A blow-moulded TPU bellows on a glove finger has to be shut at its far end and anchored there. Datum is the open end of its neck, on the axis; forward is away from the bellows. The neck has a 7.6 mm bore and a 0.5 mm wall, and runs back 3 mm to the last fold.

The holder round it has a 9 mm seat over the neck. In front of that stands a wall from 0.2 to 1.5 mm with a slot 4.1 mm wide, open at the top, then a chamber 7.2 mm wide that ends at 3.1 mm. The plug is fitted to the bellows first, and both are then lowered in from above. A lid snaps on over them and closes the seat's round over the neck.

Pressure reaches 140 kPa and pushes forward with 17 N; vacuum reaches 80 kPa and pulls back with 10 N. No air may leak. 150,000 are needed a year.

The plug works at both ends: it seals in the neck and hooks into the holder. I mould it in acetal, which holds its size for the seal.

The spigot is 7.9 mm with an 8.4 mm bead, so the neck grips it by its own stretch of about 10%. An 8.7 mm head behind it lies in the last fold and, with the wall over it, is too wide for the 9 mm seat.

In front, a 4 mm waist drops into the slot. The spigot's shoulder takes the push, and a 7 mm knob, 1.4 mm thick, takes the pull. The waist has a 1.4 mm core hole, which leaves 11 mm², so 10 N makes 0.9 MPa.

The spigot is hollowed to 4.8 mm to keep its wall even, and the hole ends at the knob, which stays airtight. The gate's stub lies in a 0.5 mm groove across the knob's end, clear of the chamber wall.

The model, in CadQuery:

```python
"""Tip plug. Shuts the bellows' front neck; its knob takes the vacuum's pull in front of the holder's slotted wall. The origin is the neck's open end, and +y points forward."""

import cadquery as cq

CLIP_W = 6
LID_PLAY = 0.1
ROOT_D = 8.6
ROOT_WALL = 0.5
NECK_BORE = ROOT_D - 2 * ROOT_WALL  # sized by a blow pin at each end of the moulding
SPIGOT_D, SPIGOT_BEAD, SPIGOT_HEAD, SPIGOT_REACH = 7.9, 8.4, 8.7, 5  # the spigot's diameters, and how far it reaches back
WAIST_D, KNOB_D, FORK = 4, 7, (3.2, 4.5)  # the plug ends in a solid, square-shouldered knob; FORK is the rear and front of the holder's slotted wall, from the seat's rear end, 3 mm behind the origin
GATE_GROOVE = (2.2, 0.5)  # across the knob's end, so that the gate's stub stays clear of the holder


def lathe(profile):
    """A solid about y from (radius, y) points, closed along the axis."""
    return (
        cq.Workplane("XY")
        .polyline([(0, profile[0][1]), *profile, (0, profile[-1][1])])
        .close()
        .revolve(360, (0, 0, 0), (0, 1, 0))
    )


def spigot_profile():
    """From the spigot's point to the end of the neck that is stretched over it, at y = 0.

    The neck seals on the bead by its own stretch, and seat and lid back it there.
    The head lies in the last fold, and with the wall round it can't pass the seat.
    """
    land, bead, head, neck = SPIGOT_D / 2, SPIGOT_BEAD / 2, SPIGOT_HEAD / 2, CLIP_W / 2
    return [(NECK_BORE / 2 - 0.4, -SPIGOT_REACH), (head, -neck - 1.1), (head, -neck - 0.9), (land, -neck - 0.4), (land, -1.9), (bead, -1.1), (land, -1), (land, 0)]


SPIGOT_BORE = 4.8


def plug_hollow():
    return lathe([(SPIGOT_BORE / 2, -SPIGOT_REACH), (SPIGOT_BORE / 2 - 0.1, -1.4), (0.8, -1.2), (0.7, 1.6)])


shoulder, under, end = FORK[0] - LID_PLAY - CLIP_W / 2, FORK[1] + LID_PLAY - CLIP_W / 2, CLIP_W / 2
plug = lathe([*spigot_profile()[:-1], (SPIGOT_D / 2, shoulder), (WAIST_D / 2, shoulder), (WAIST_D / 2, under), (KNOB_D / 2, under), (KNOB_D / 2, end - 0.3),
              (KNOB_D / 2 - 0.3, end)])
plug = plug.cut(plug_hollow())
groove = cq.Workplane("XY").box(*GATE_GROOVE, KNOB_D).translate((0, end - GATE_GROOVE[1] / 2, 0))

result = plug.cut(groove)
```
